A folding drone arm needs a lock that a gloved hand can work without tools. Distances run outward from the hinge's pivot, along the arm.
- From 7 to 14 mm lie the two tips of the hinge's fork, rounded to 26.8 mm, with a flat step behind them at 7 mm.
- From 14 to 27 mm the arm has an external M27 x 1.5 thread.
- From 27 mm on it is a smooth 25 mm tube.
- Locked, the part must tie fork and arm together and take up the play. Unlocked, it clears the tips and stays on the arm.
- A 3 g landing tries to drop the arm with about 3 N m.
- Motor vibration must not undo it.
- It sees rain and dust. 1,800 are made a year.

A ring that screws along the arm can enclose the fork's tips and press on the step behind them, which removes the play. All its faces but the knurl are round, so it is turned, knurled, bored and threaded in one chucking from 6061-T6 tube. Only the lips are then polished.

It is 32 mm long. The mouth, 27.2 mm across and 8 deep, covers the 7 mm tips with 0.2 mm all round. Then come 13 mm of thread and a run-out groove. Five turns move it 7.5 mm, which frees the hinge.

Against vibration, an O-ring of 1.5 mm cord sits in a 27.5 mm groove near the outer end. The gap to the tube is 1.25 mm, so the ring is squeezed 17% and drags as the collar turns. A 25.4 mm bore beside it keeps the collar centred.

The body is 30 mm across, which leaves 1.5 mm over the thread. A 31 mm lip at each end keeps the fingers from sliding off along the arm, but it runs all round and gives no hold for turning. A polished waist would give a wet glove nothing to turn it by, so the 25 mm between the lips carries a straight knurl, 24 mm long, 0.3 mm deep at 0.8 mm pitch and left unpolished. That still leaves 1.2 mm over the thread and 1.1 mm over the mouth. The knurl is rolled to 30 mm across its crests before the tube is bored, while the wall is thick enough to bear the wheels' pressure.

CAD program (FreeCAD, mm):

```python
"""Lock collar. z runs outward along the arm from the mouth's end, which presses on the step 7 mm from the pivot."""

import FreeCAD as App
import Part
from FreeCAD import Vector

LEAD_IN = 0.3
THREAD_D = 27
COLLAR_D, COLLAR_L, LIP_D, LIP_L = 30, 32, 31, 2.5
MOUTH_D, MOUTH_L, RUN_OUT, LAND_D = 27.2, 8, (21, 25), 25.4  # inside the collar
DRAG_AT = 30
DRAG_GROOVE_D = 27.5
DRAG_GROOVE_W = 2
KNURL_GROOVES, KNURL_DEEP, KNURL_L = 118, 0.3, 24  # a straight knurl of 0.8 pitch round the waist, rolled before boring and left unpolished


lip, waist, mouth, thread, land = LIP_D / 2, COLLAR_D / 2, MOUTH_D / 2, THREAD_D / 2, LAND_D / 2
slope = 2 * (lip - waist)
drag_low, drag_high = DRAG_AT - DRAG_GROOVE_W / 2, DRAG_AT + DRAG_GROOVE_W / 2
section = [
    (mouth + LEAD_IN, 0), (lip, 0), (lip, LIP_L), (waist, LIP_L + slope), (waist, COLLAR_L - LIP_L - slope), (lip, COLLAR_L - LIP_L),
    (lip, COLLAR_L - LEAD_IN), (lip - LEAD_IN, COLLAR_L), (land, COLLAR_L),
    (land, drag_high), (DRAG_GROOVE_D / 2, drag_high), (DRAG_GROOVE_D / 2, drag_low), (land, drag_low),
    (land, RUN_OUT[1]), (mouth, RUN_OUT[1]), (mouth, RUN_OUT[0]),
    (thread, RUN_OUT[0]), (thread, MOUTH_L), (mouth, MOUTH_L), (mouth, LEAD_IN)]
profile = Part.makePolygon([Vector(x, 0, z) for x, z in section + section[:1]])
collar = Part.Face(profile).revolve(Vector(0, 0, 0), Vector(0, 0, 1), 360)

# grooves of 90 degrees, drawn from just outside the waist
knurl_z = (COLLAR_L - KNURL_L) / 2
corners = [(-KNURL_DEEP, 0), (0.05, -KNURL_DEEP - 0.05), (0.05, KNURL_DEEP + 0.05)]
triangle = Part.makePolygon([Vector(waist + x, y, knurl_z) for x, y in corners + corners[:1]])
groove = Part.Face(triangle).extrude(Vector(0, 0, KNURL_L))
grooves = [groove.rotated(Vector(0, 0, 0), Vector(0, 0, 1), 360 * i / KNURL_GROOVES) for i in range(KNURL_GROOVES)]
collar = collar.cut(grooves)

result = collar
Part.show(result)
```
